Raindrops on a robot's camera window spoil its readings, so a small motor sweeps a rubber blade across the glass. The arm between them is to be designed. Heights are from the glass.

- Motor shaft: a shoulder at 2 mm; above it 5 mm of 4 mm diameter with a flat 1.5 mm from the axis; then an M3 stud, 4.2 mm long, for a nut.
- Blade: rubber with a stiffened back, 52 mm long, 3 mm wide and 5 mm high, its middle 38 mm from the shaft. It must be free to lift 1 mm.
- A coil spring, 3 mm across and 4.5 mm long when fitted, presses on the middle of the blade's back.
- Sweep 75°, at most 0.2 N m.
- The arm may reach 75 mm from the shaft.
- Ice, sun and washing; 200 a year.

Since the blade must float, the arm is a channel with the blade loose inside it. The channel is 52.4 mm long and 3.4 mm wide, which leaves 0.2 mm all round. It is 4 mm deep: 3 mm for the blade's back and 1 mm for its lift.

At its middle a 3.3 mm pocket holds the spring at its fitted length of 4.5 mm, under 1.5 mm of solid aluminium. The blade's stiffened back spreads this push at the centre evenly along the rubber.

The arm is 7 mm wide and 9 mm high, so the channel's walls are 1.8 mm thick. It ends 66 mm from the shaft, 2 mm past the blade.

At the shaft the height drops to 6 mm. That is 1 mm more than the length of the shaft's flatted section, so the nut clamps the arm and not the shaft. A flat in the bore sets the angle and carries the torque, which takes a close fit and a metal arm. With 0.1 mm of play at the bore and at the flat, the arm would turn 9.6° each way, almost 11 mm at the blade's tip. So the bore is broached to 4.02 mm and its flat to 1.51 mm from the axis, which leaves 0.9° each way, or 1 mm at the tip. At 0.2 N m the flat's edge bears 69 MPa, where PA12 yields at about 45. So the arm is printed in aluminium AlSi10Mg, which yields above 150.

Printing gives the blind channel and pocket without tooling, in aluminium as in PA12. Outside, the arm is painted black against washing; the bore and the channel are masked, to keep their fits.

The model, in CadQuery:

```python
"""Wiper arm. The shaft's axis is z, and the arm runs toward -x; z = 0 is its underside, on the shaft's shoulder, 2 mm above the glass."""

import cadquery as cq

WIPER_L = 66
WIPER_LIFT = 2
WIPER_HUB = 6
BLADE_L = 52
BLADE_H = 5
BLADE_AT = WIPER_L - 2 - BLADE_L / 2
BLADE_FLOAT = 1
WIPER_SPRING = {"wire": 0.25, "outer": 3, "active_coils": 6, "free_length": 8.5, "fitted_length": 4.5}

back, half = BLADE_H - WIPER_LIFT, BLADE_L / 2 + 0.2

part = (
    cq.Workplane("XY")
    .polyline([(4.5, -4.5), (4.5, 4.5), (-8, 3.5), (-WIPER_L, 3.5), (-WIPER_L, -3.5), (-8, -3.5)])
    .close()
    .extrude(9)
    .edges("|Z").edges(">X").fillet(4)
    .edges("|Z").edges("<X").fillet(2)
)
part = part.cut(
    cq.Workplane("XY", origin=(-4.5, -5, WIPER_HUB)).box(9.5, 10, 9 - WIPER_HUB, centered=False)
)

# Bore and flat are printed undersize in AlSi10Mg, then broached to fit the shaft
part = part.cut(cq.Workplane("XY").circle(4.02 / 2).extrude(WIPER_HUB))
part = part.union(
    cq.Workplane("XY", origin=(-2, 1.51, 0)).box(4, 2.5 - 1.51, WIPER_HUB, centered=False)
)

part = part.cut(
    cq.Workplane("XY", origin=(-BLADE_AT, 0, 0)).rect(2 * half, 3.4).extrude(back + BLADE_FLOAT)
)
part = part.cut(
    cq.Workplane("XY", origin=(-BLADE_AT, 0, back))
    .circle((WIPER_SPRING["outer"] + 0.3) / 2)
    .extrude(WIPER_SPRING["fitted_length"])
)

result = part
```
